The rotor of an eight-pole servo motor is stacked from this sheet in two packs, each 70 mm high. The sheets guide the magnets' flux to the stator and hold the magnets.

Datum: rotor axis and the shaft's key line.

- Stator bore 106 mm, with 24 slots. Running gap 0.6 mm or more.
- Shaft seat 37.96 mm, with a groove 4.1 wide on the key line, its floor 17.6 from the axis.
- Eight 8 mm rods on a 40 mm radius, the first on the key line.
- Eight magnet blocks a pack, 28 mm along the radius and 14 across, centred 34.6 from the axis.
- To cancel cogging, the two packs' poles must stand half a slot (7.5°) apart on the same rods and groove.
- At 2,000 rpm each pole pulls outward with 1,200 N over all the sheets, and each magnet with 200 N over its pack.
- Little flux may leak past the magnets.
- 840,000 a year.

One sheet has to serve both packs. I turn the poles 3.75° from the rods; a pack laid the other way up then has its poles 3.75° to the other side, 7.5° in all.

The sheet is one piece, so the poles need no separate handling. Ribs 0.8 mm wide tie them to a 1.5 mm ring round the bore. They are thin enough to saturate, which limits the leakage, and they carry 1,200 / 280 / 0.4 mm² = 11 MPa. Hooks reach 1.2 mm over each side of a magnet's outer end. The pockets have 0.15 mm of play.

The outside is 104.6 mm at the middle of a pole, for a 0.7 mm gap. Each face bulges, and the gap opens to 2.7 mm at its tips, which smooths the torque. A 4 mm tab in the bore enters the shaft's groove.

At this number only a progressive die makes sense. The material is 0.5 mm electrical steel, coated with bonding varnish.

CAD program (FreeCAD, mm):

```python
"""Pole lamination."""

import math
import FreeCAD as App
import Part
from FreeCAD import Vector

CORE_BORE = 38
TAB_W = 4
TAB_R = 17.8
SHEET_T = 0.5
SLOTS = 24
POLES = 8
ROTOR_D = 104.6  # a gap of 0.7
STAGGER = 90 / SLOTS  # of each pack's poles from the rods; the rear pack lies turned over
POLE_ROOT, POLE_TIP, HOOK_GAP = 25.5, 50, 5.8  # along and beside a magnet's middle plane
POLE_RING_R, POLE_RIB_W, POLE_RIB_END = 20.5, 0.8, 25  # ribs, thin enough to saturate, tie the poles to the ring on the shaft
MAGNET_T = 14
MAGNET_W = 28
MAGNET_R = 34.6
MAGNET_PLAY = 0.15
ROD_R = 40
ROD_HOLE = 8.1

Z = Vector(0, 0, 1)


def polar(radius, angle):
    return Vector(radius * math.cos(math.radians(angle)), radius * math.sin(math.radians(angle)), 0)


def angles(count, start=0):
    return [start + 360 * k / count for k in range(count)]


def turned(point, angle):
    return App.Rotation(Z, angle).multVec(point)


def extruded(edges):
    return Part.Face(Part.Wire(edges)).extrude(Z * SHEET_T)


def pole_faces():
    """The outside of a rotor sheet. Each pole's face bulges, for a sine-shaped field."""
    pitch = 360 / POLES
    upper, lower = [Vector(POLE_TIP, side * HOOK_GAP, 0) for side in (1, -1)]
    edges = []
    for pole in angles(POLES, STAGGER):
        start = turned(upper, pole - pitch / 2)
        end, following = [turned(tip, pole + pitch / 2) for tip in (lower, upper)]
        edges.append(Part.Arc(start, polar(ROTOR_D / 2, pole), end).toShape())
        edges.append(Part.LineSegment(end, following).toShape())
    return extruded(edges)


def magnet_pocket():
    """One pocket on +x, between two ribs; hooks at its mouth hold the magnet in."""
    flank, outer, mouth = (MAGNET_T + MAGNET_PLAY) / 2, MAGNET_R + (MAGNET_W + MAGNET_PLAY) / 2, ROTOR_D / 2
    rib = [turned(Vector(x, -POLE_RIB_W / 2, 0), 180 / POLES) for x in (math.sqrt(POLE_RING_R**2 - POLE_RIB_W**2 / 4), POLE_RIB_END)]
    upper = rib + [Vector(x, y, 0) for x, y in [(POLE_ROOT, flank), (outer, flank), (outer, HOOK_GAP), (mouth, HOOK_GAP)]]
    lower = [Vector(p.x, -p.y, 0) for p in upper]
    walls = Part.makePolygon(lower + upper[::-1])
    ring = Part.Arc(upper[0], Vector(POLE_RING_R, 0, 0), lower[0]).toShape()
    return extruded(walls.Edges + [ring])


def keyed_bore():
    bore = Part.makeCylinder(CORE_BORE / 2, SHEET_T)
    return bore.cut(Part.makeBox(TAB_W, TAB_W, SHEET_T, Vector(TAB_R, -TAB_W / 2, 0)))


pocket = magnet_pocket()
sheet = pole_faces().cut(keyed_bore())
for angle in angles(POLES, STAGGER + 180 / POLES):
    sheet = sheet.cut(pocket.rotated(Vector(0, 0, 0), Z, angle))
for angle in angles(POLES):
    sheet = sheet.cut(Part.makeCylinder(ROD_HOLE / 2, SHEET_T, polar(ROD_R, angle)))

result = sheet
Part.show(result)
```
